Air leaves a cleaning robot's dust bin through a flat port and must reach the round inlet of the fan behind it. This piece leads it there. Origin on the fan's axis, y to the rear, heights z from the ground on which the robot stands.

- Stands on a flat plate at z = 36.8 mm, which has the fan's inlet, 26 mm across, on the axis. The plate's front edge, also at y = -38 mm, reaches down to z = 32.8 mm and backs the lower limb of the gasket.
- Front face at y = -38 mm, against a gasket frame 60.8 x 11.8 mm. The frame's opening is 56 mm wide, from z = 36.4 to 43.4 mm.
- Fixed by two 2.2 mm screws at (±15, -25), into posts 5 mm across that end at z = 42.8 mm. Screw heads are 4.2 mm across and 1.8 mm high.
- The robot's shell is at z = 47.4 mm above the front.
- About 3 l/s at 350 Pa below the room's pressure.
- No side action in the mould; 30,000 a year.

The plate below can serve as the duct's floor, so this is an open hood of ABS with 1.6 mm walls, and it draws straight off its core. Its top is at z = 46.6 mm, 0.8 mm under the shell, which leaves 8.2 mm of height for the air.

In plan it is 66 mm wide at the front, to carry the gasket, and tapers to a round nose that wraps the inlet.

The mouth is a notch open at the foot, 6.6 mm high and about 56 mm wide. Since it has no lower edge, and its flanks lean 3.5 degrees, the two mould halves shut on each other there and need no slide. At 3 l/s the air passes it at 3000 / (5.6 x 0.66) = 810 cm/s, about 8 m/s.

The screws sit in two cups sunk into the roof. Their floors rest on the posts, and the heads end 0.4 mm below the top.

The part in CadQuery (millimetres):

```python
"""Air duct."""

import math

import cadquery as cq


def both(*places):
    """Each place (x, y) on the left, then on the right."""
    return [(s * x, y) for x, y in places for s in (1, -1)]


DRAFT, LOW_DRAFT, SHUT_OFF = 0.5, 0.6, 3.5  # the last where the two halves of a mould slide shut on each other
THIN_WALL = 1.6
SMALL = 2.2  # thread-forming screws
PASS = {SMALL: 2.5}
OUTLET = (56, 7)
OUTLET_Z = 39.9
FAN = (25, 88)
INLET_D = 26
FAN_COVER_Z = 35.2
DUCT_TOP = 46.6
DUCT_FACE = 50
DUCT_W = 66
DUCT_SCREWS = both((15, -25))


def level(z):
    return cq.Workplane("XY", origin=(0, 0, z))


def posts(at, d, z0, z1, draft=LOW_DRAFT):
    """Round posts and bosses, or cored holes."""
    return level(z0).pushPoints(at).circle(d / 2).extrude(z1 - z0, taper=draft)


def duct_plan(inset, z):
    face, half, r = DUCT_FACE - FAN[1] + inset, DUCT_W / 2 - inset, INLET_D / 2 + 4.5 - inset
    knee = face + 7 - 1.2 * inset
    x, y = r * math.cos(math.radians(25)), r * math.sin(math.radians(25))
    return (
        level(z)
        .moveTo(-half, face)
        .lineTo(half, face)
        .lineTo(half, knee)
        .lineTo(x, y)
        .threePointArc((0, r), (-x, y))
        .lineTo(-half, knee)
        .close()
    )


def duct_body(inset):
    z0 = FAN_COVER_Z + THIN_WALL
    return (
        duct_plan(inset, z0)
        .extrude(DUCT_TOP - inset - z0, taper=DRAFT)
        .faces(">Z")
        .edges()
        .fillet(2 - inset)
    )


def duct_mouth():
    z0 = FAN_COVER_Z + THIN_WALL
    return (
        level(z0)
        .center(0, DUCT_FACE - FAN[1] + 2)
        .rect(OUTLET[0] + 0.4, 5.4)
        .extrude(OUTLET_Z + OUTLET[1] / 2 - z0, taper=SHUT_OFF)
    )


seat = DUCT_TOP - 3.8
result = (
    duct_body(0)
    .cut(duct_body(THIN_WALL))
    .cut(duct_mouth())
    .union(posts(DUCT_SCREWS, 7.6, DUCT_TOP - 1, seat))
    .cut(posts(DUCT_SCREWS, 4.8, DUCT_TOP, seat + THIN_WALL))
    .cut(posts(DUCT_SCREWS, PASS[SMALL], seat, seat + THIN_WALL, 0))
)
```
